- Soft covering for a steel handle of small pliers, which a hand squeezes with up to 200 N, 75 mm behind the pivot. Oil and damp skin.
- Datum: pivot axis, x rearward. The core's inner face starts at (10, 0.7), runs straight at 18° for 45 mm, then bows inward on a 74 mm radius to 93.5 mm along.
- The core is an oval of about 5 × 8 mm, smaller toward its rounded end.
- A spring leaf, 0.4 × 5 mm, is pinned to the inner face 36 mm along. The pin's head stands 0.9 mm above it. The covering must keep the leaf from turning on its pin.
- From 30 mm along, the leaf stands off the face at 15° toward the pivot, and must flex freely back toward it.
- Keep behind x = 22, where fingers turn a knob.
- The pliers are already riveted together. The works has no dipping line. 6,000 a year.

A pushed-on sleeve would have to pass over the leaf and its pin, and would not hold the leaf. I mould soft PVC, about 80 Shore A, straight over the handle, so that it closes round the leaf's root and stops it turning.

The skin is 1.1 to 1.5 mm thick over most of the steel and about 1 mm over the pin's head. In the hand it makes an oval of about 8 × 11 mm. The section narrows both ways from its middle plane, so it leaves a two-part mould.

The mouth starts at x = 28 and flares inward over the leaf. There the grip is hollow as far as the leaf's kink, 0.25 mm clear of the strip and open toward the shank, so that the leaf can flatten as the handles close. The hollow has 0.5° of draft for its core. The lip is rounded to 0.6 mm for the fingers.

The model, in build123d:

```python
"""Grip."""

from functools import cache
from math import degrees, radians, sin, sqrt, tan
from build123d import *

OPEN = 15  # degrees between the members, at rest
BOX_W, BOX_T, FACED_TO = 12.5, 8, 16
CHEEK_FRONT_R, TONGUE_FRONT = 8.8, 9.3
CHEEK_REAR_R, CHEEK_REAR_Y = 9.7, 1.2
CROTCH_R = 1  # a cutter's radius
GUSSET_R = 8  # where the tongue joins its shank
SLOT_END = 8.4  # the tongue meets the rear end of the slot, which stops the opening
REACH, EDGE_L = 16.5, 16.5
CROWN, NOSE_R = 10, 0.5  # the front falls back from the edge
BEVEL = 40
FACET, FACET_W = 30, 0.4  # a small outer bevel backs the edge, which is a wedge of 70 degrees
LAND = 0.2  # the edge dents a tube without splitting it
THROAT_Y, THROAT_R = 3.1, 2.8
FLARE_X, FLARE_R = 10, 5
JAW_SLOPE, JAW_CHAMFER = 10, 1.7
CROTCH, SPLAY = (10, 0.7), 18
STRAIGHT, BOW_R = 45, 74
WAIST_X, WAIST_R, WAIST_TURN = 6, 40, 30
SEAT_TO, SEAT_R = 39, 3  # end of the flat under the leaf
OVAL = [(0, 0), (0.05, 0.9), (0.03, 1.15), (0.85, 1.15), (0.95, 0.85), (1, 0)]  # half section, drafted on both sides
LAST_ROW, ROW_STEP = 93.5, 8
TANG = [(-2.4, 10, 6.4), (-1.8, 5.9, 4.6), (-1.4, 4.6, 4.3), (-1.2, 4.6, 4.3),
        (-1.1, 4.8, 4.3), (-0.6, 5, 4.3), (-0.1, 5, 4.1), (0.1, 4.9, 4), (0.1, 4.9, 4),  # under the grip
        (0.2, 4.8, 4), (0.3, 4.7, 3.9), (0.4, 4.5, 3.7), (0.6, 4.2, 3.4)]  # under the grip
GRIP = [(-7, 5.7, 6.5, 2.6), (-4.5, 5.7, 6.2, 1.6), (-2.7, 5.9, 5.8, 0.6), (-2.2, 6.1, 5.5), (-1.6, 6.4, 5.5), (-1.4, 6.4, 5.5),
        (-1.4, 6.4, 5.5), (-1.3, 6.3, 5.5), (-1.2, 6.2, 5.4), (-1.1, 6, 5.2), (-0.9, 5.7, 4.9)]
MOUTH_X, MOUTH_R, LIP_R = 28, 30, 0.6
POCKET_DRAFT = 0.5  # the mouth is hollow as far as the leaf's kink
POCKET_GAP = 0.25  # the skin stands off the leaf, so that it flexes freely
LEAF_T, LEAF_W, LEAF_R, LEAF_TAIL = 0.4, 5, 8, 0.9
KINK_AT, KINK, KINK_R = 30, 15, 3  # where it leaves the shank
LEAF_ROOT, LEAF_CORNER_R, LEAF_HOLE_AT, LEAF_HOLE_D = 8.5, 1, 6, 1.5  # riveted root
PIN_D, PIN_L, PIN_HEAD_D, PIN_HEAD_H, PIN_HOLE = 1.4, 3, 2.6, 0.9, 3.2  # ISO 8746 drive pin
HALF_W = BOX_W / 2
FACET_X = -REACH + FACET_W * tan(radians(CROWN))
LAND_X = FACET_X + FACET_W * tan(radians(FACET))
JAW_KNEE = EDGE_L / 2 - (HALF_W - JAW_CHAMFER) * tan(radians(JAW_SLOPE))
JAW_END = [(0, EDGE_L / 2), (JAW_CHAMFER - HALF_W, JAW_KNEE), (-HALF_W, JAW_KNEE - JAW_CHAMFER)]
SHANK = Pos(*CROTCH) * Rot(Z=SPLAY)
LEAF_LINE = SHANK * Pos(KINK_AT, -LEAF_T / 2) * Rot(Z=KINK)
LEAF_SEAT = SHANK * Pos(KINK_AT + LEAF_HOLE_AT, 0)
PIN_SEAT = LEAF_SEAT * Pos(0, -LEAF_T) * Rot(X=90)
LEAF_TURN = SPLAY + OPEN / 2 + KINK  # the two tips lie back to back on the centre line
LEAF_ARM = ((Rot(Z=OPEN / 2) * LEAF_LINE).position.Y - LEAF_T / 2) / sin(radians(LEAF_TURN))
LEAF_END = LEAF_R * tan(radians(LEAF_TURN / 2)) + LEAF_TAIL


def on_shank(along, out=0):
    return tuple((SHANK * Pos(along, out)).position)[:2]


def station(along):
    """The plane across the handle, that far from the crotch; its X points outward."""
    bow = degrees(max(along - STRAIGHT, 0) / BOW_R)
    return Plane(SHANK * Pos(min(along, STRAIGHT), -BOW_R) * Rot(Z=-bow) * Pos(0, BOW_R) * Plane.YZ.location)


@cache
def handle(grip):
    """An oval bar with a round end: the forged tang, or the outside of its grip."""
    rows = GRIP if grip else TANG
    with BuildPart() as bar:
        for row, (inner, outer, height, *fall) in enumerate(rows, 1 - len(rows)):
            with BuildSketch(station(LAST_ROW + row * ROW_STEP)) as oval:
                with BuildLine():
                    for side in (1, -1):
                        Bezier(*[(inner + u * (outer - inner), side * v * (height - sum(fall) * (1 - u))) for u, v in OVAL])
                make_face()
        loft()
        end = station(LAST_ROW)
        revolve(split(oval.sketch, Plane.XY), Axis(end.origin, end.x_dir), 180)
    return bar.part


@cache
def outline(tongue, crotch_r=CROTCH_R):
    """The milled outline of jaw, joint and shank, closed wide of the forged handle."""
    nose = (-REACH + HALF_W * tan(radians(CROWN)), -HALF_W)
    hook = (LAND_X + LAND + THROAT_Y * tan(radians(BEVEL)), -THROAT_Y)
    corner = (-sqrt(CHEEK_FRONT_R**2 - HALF_W**2), HALF_W)
    front = -TONGUE_FRONT if tongue else -CHEEK_FRONT_R
    with BuildSketch() as plan:
        with BuildLine():
            FilletPolyline((0, -HALF_W), nose, (FACET_X, -FACET_W), radius=NOSE_R)
            Polyline((FACET_X, -FACET_W), (LAND_X, 0), (LAND_X + LAND, 0))
            FilletPolyline((LAND_X + LAND, 0), hook, (front, -THROAT_Y), (front, 0), radius=THROAT_R)
            TangentArc((front, 0), corner, tangent=(0, 1))
            Line(corner, (WAIST_X, HALF_W))
            waist = JernArc((WAIST_X, HALF_W), (1, 0), WAIST_R, WAIST_TURN)
            seat = JernArc(on_shank(SEAT_TO), SHANK.x_axis.direction, SEAT_R, -90)
            Polyline(waist @ 1, (waist @ 1) + (0, 30), (120, 40), (120, 0), seat @ 1)
            Polyline(seat @ 0, on_shank(-HALF_W), (0, -HALF_W))
        make_face()
        # Rear end of the joint: the tongue's flat stop face, or the cheeks' arc
        with BuildSketch(mode=Mode.PRIVATE) as rear:
            with Locations((0, -HALF_W)):
                Rectangle(BOX_W, HALF_W + 2, align=Align.MIN)
            if tongue:
                split(bisect_by=Plane(Rot(Z=-OPEN) * Plane.YZ.offset(SLOT_END).location), keep=Keep.BOTTOM)
            else:
                with Locations((0, CHEEK_REAR_Y)):
                    Circle(CHEEK_REAR_R, mode=Mode.INTERSECT)
        add(rear.sketch)
        fillet(plan.vertices().sort_by_distance(CROTCH)[0], GUSSET_R if tongue else crotch_r)
    return plan.sketch


@cache
def member(tongue):
    """Jaw, solid joint and handle."""
    with BuildPart() as part:
        add(handle(grip=False))
        with Locations((CROTCH[0], 0)):
            Box(2 * REACH, 2 * BOX_W, EDGE_L, align=(Align.MAX, Align.CENTER, Align.CENTER))
        extrude(outline(tongue), EDGE_L, both=True, mode=Mode.INTERSECT)
        # Faces of the joint, which flare out to the length of the edge
        with BuildSketch(Plane.XZ):
            with Locations([((FACED_TO - FLARE_X) / 2, side * (BOX_T / 2 + FLARE_R)) for side in (1, -1)]):
                SlotCenterToCenter(FACED_TO + FLARE_X, 2 * FLARE_R)
        extrude(amount=BOX_W, both=True, mode=Mode.SUBTRACT)
        # Two facets at each end of the jaw
        with BuildSketch(Plane.YZ):
            Polygon(*JAW_END, (-HALF_W, EDGE_L / 2), align=None)
            mirror(about=Plane.XZ)
        extrude(amount=-REACH, mode=Mode.SUBTRACT)
        with Locations(LEAF_SEAT * Rot(X=90)):
            Hole(PIN_D / 2, PIN_HOLE)
    return part.part


@cache
def make_leaf_spring():
    """Its hole is on the Y axis, and its root lies against y = 0."""
    kink = Vector(-LEAF_HOLE_AT, -LEAF_T / 2)
    knee = kink + Vector(-LEAF_ARM, 0).rotate(Axis.Z, KINK)
    ahead = Vector(-1, 0).rotate(Axis.Z, KINK - LEAF_TURN)
    tip = knee + ahead * LEAF_END
    with BuildPart() as part:
        with BuildSketch():
            with BuildLine():
                FilletPolyline(kink + (LEAF_ROOT, 0), kink, knee, tip, radius=[KINK_R, LEAF_R])
            trace(line_width=LEAF_T)
        extrude(amount=LEAF_W / 2, both=True)
        fillet(part.edges().filter_by(Axis.Y).group_by(Axis.X)[-1], LEAF_CORNER_R)
        # Round tip
        with BuildSketch(Plane(tip, x_dir=ahead, z_dir=ahead.rotate(Axis.Z, 90))):
            Rectangle(LEAF_W, LEAF_W)
            with Locations((-LEAF_W / 2, 0)):
                Circle(LEAF_W / 2, mode=Mode.SUBTRACT)
        extrude(amount=LEAF_W / 2, both=True, mode=Mode.SUBTRACT)
        with Locations(Rot(X=90)):
            Hole(LEAF_HOLE_D / 2, 2 * LEAF_T)
    return part.part


@cache
def make_spring_rivet():
    with BuildPart() as part:
        with BuildSketch(Plane.XZ):
            with BuildLine():
                Polyline((0, PIN_HEAD_H), (0, -PIN_L), (PIN_D / 2, -PIN_L), (PIN_D / 2, 0), (PIN_HEAD_D / 2, 0))
                TangentArc((0, PIN_HEAD_H), (PIN_HEAD_D / 2, 0), tangent=(1, 0))
            make_face()
        revolve(axis=Axis.Z)
    return part.part


@cache
def grip_skin():
    with BuildPart() as part:
        add(handle(grip=True))
        # The mouth is square to the pliers, a little barrelled, with a round lip
        with BuildSketch(Plane.XZ):
            with Locations((MOUTH_X + 2 * MOUTH_R, 0)):
                SlotCenterToCenter(2 * MOUTH_R, 2 * MOUTH_R)
        extrude(amount=BOW_R, both=True, mode=Mode.INTERSECT)
        fillet(part.faces().sort_by(Axis.X)[0].edges(), LIP_R)
    return part.part


def pocket():
    """The room in which the leaf bends toward the shank."""
    with BuildPart() as part:
        with BuildSketch(Plane(LEAF_LINE * Pos(0, -LEAF_T / 2 - POCKET_GAP) * Plane.YZ.location)):
            Rectangle(HALF_W, LEAF_W + 2 * POCKET_GAP, align=(Align.MIN, Align.CENTER))
        extrude(amount=-2 * KINK_AT / 3, taper=-POCKET_DRAFT)
        split(bisect_by=Plane(SHANK * Plane.XZ.location))
    return part.part


def under_grip():
    return [member(tongue=True), LEAF_SEAT * make_leaf_spring(), PIN_SEAT * make_spring_rivet()]


@cache
def make_grip():
    # Moulded over the tang and the leaf's root instead of dipped
    with BuildPart() as part:
        add(grip_skin())
        add([pocket(), *under_grip()], mode=Mode.SUBTRACT)
    return max(part.solids(), key=lambda solid: solid.volume)


result = make_grip()
```
